Two of these, one turned half round about the axis square to the panel, form a split ring that holds 6 mm patch cords in front of a rack panel: a cord held upright must pass between their front ends, and a level one must not. Take as datum the point on the panel's face midway between the ring's two M6 screws. This arm's screw is 21.5 mm above it, with a head 10.5 mm across; a straight 6 mm round steel spine, its axis 3 mm off the panel, ends 12.5 mm above it and is welded to the arm there. The ring must enclose at least 4,070 mm² seen along the cords, stay within 44 mm above and below the datum and project no more than 98 mm. It takes 30 N at its front, down or sideways, indoors. Yearly need: 32,000.

Round wire has no edge to rub a jacket, and the bender makes it without a special tool. I use 6 mm C10C, bright drawn, with a yield of at least 350 MPa, powder coated once the ring is welded.

The end under the screw is flattened to 11.8 x 2.4 mm, flush at the back so that it lies on the panel. With 30 N at the front it sees 30 × 77.7 / 11.3 = 206 MPa beside the screw's head. Its 6.6 mm hole is 9 mm from the end, which leaves 3.75 mm beside the screw's head for the weld.

Three bends shape the rest. The arm runs 60 mm forward, then 18 mm at 28°, which shifts the leg 8.45 mm sideways. With its turned twin that leaves a gap of 10.9 mm. The leg ends 10.5 mm below the datum, so the two overlap by 21 mm and shut in a level cord. The ring encloses about 5,200 mm² and projects 82 mm. The tip has a 1 mm chamfer.

CAD program (CadQuery, mm):

```python
"""Ring arm. The upper arm; turned half round it is the lower. Origin on the panel's face, midway between the screws."""

import math

import cadquery as cq

SCREW_PITCH = 43  # the pads' ramps must end where the bends begin
WIRE, WIRE_BEND_RADIUS, TIP_CHAMFER = 6, 6, 1
RING_HEIGHT, ARM_LENGTH, KINK_LENGTH, LEG_LENGTH = 81, 60, 18, 51
KINK_ANGLE = 28
PAD_WIDTH, PAD_THICKNESS = 11.8, 2.4  # as the bender flattens this wire
PAD_RAMP = 1.2 * WIRE  # from flat to round
PAD_HOLE = 6.6
HOLE_FROM_END = 9  # leaves room for the weld beside the screw's head
SPINE_LENGTH = SCREW_PITCH - 2 * HOLE_FROM_END
PAD_LENGTH = (RING_HEIGHT - SPINE_LENGTH) / 2 - WIRE_BEND_RADIUS - PAD_RAMP


def pad(end):
    """A wire's end at that point, pressed flat at its back and pierced; the wire runs on upward."""
    flat = end + cq.Vector(0, (WIRE - PAD_THICKNESS) / 2, 0)
    neck = end + cq.Vector(0, 0, PAD_LENGTH + PAD_RAMP)
    quarters = [
        cq.Edge.makeCircle(WIRE / 2, neck, cq.Vector(0, 0, 1), start, start + 90)
        for start in range(45, 360, 90)
    ]
    flat_top = [
        flat + cq.Vector(x * PAD_WIDTH / 2, y * PAD_THICKNESS / 2, PAD_LENGTH)
        for x, y in [(1, 1), (-1, 1), (-1, -1), (1, -1)]
    ]
    ramp = cq.Solid.makeLoft(
        [cq.Wire.makePolygon(flat_top, close=True), cq.Wire.assembleEdges(quarters)], True
    )
    hole = (
        cq.Workplane("XZ", origin=(0, 0, end.z + HOLE_FROM_END))
        .circle(PAD_HOLE / 2)
        .extrude(WIRE, both=True)
    )
    return (
        cq.Workplane("XY", origin=flat.toTuple())
        .rect(PAD_WIDTH, PAD_THICKNESS)
        .extrude(PAD_LENGTH)
        .union(cq.Workplane(obj=ramp))
        .cut(hole)
    )


def arm_corners():
    """The arm's centre line, from the tip of its leg to the end of its pad."""
    angle = math.radians(KINK_ANGLE)
    root = cq.Vector(0, -WIRE / 2, RING_HEIGHT / 2)
    kink = root + cq.Vector(0, -ARM_LENGTH, 0)
    front = kink + cq.Vector(KINK_LENGTH * math.sin(angle), -KINK_LENGTH * math.cos(angle), 0)
    return [
        front - cq.Vector(0, 0, LEG_LENGTH),
        front,
        kink,
        root,
        cq.Vector(0, root.y, SCREW_PITCH / 2 - HOLE_FROM_END),
    ]


corners = arm_corners()
centre_line = cq.Wire.makePolygon(corners).fillet(WIRE_BEND_RADIUS)
arm = (
    cq.Workplane("XY", origin=corners[0].toTuple())
    .circle(WIRE / 2)
    .sweep(cq.Wire.assembleEdges(list(centre_line)[:-1]))
    .faces("<Z")
    .edges()
    .chamfer(TIP_CHAMFER)
    .union(pad(corners[-1]))
)

result = arm
```
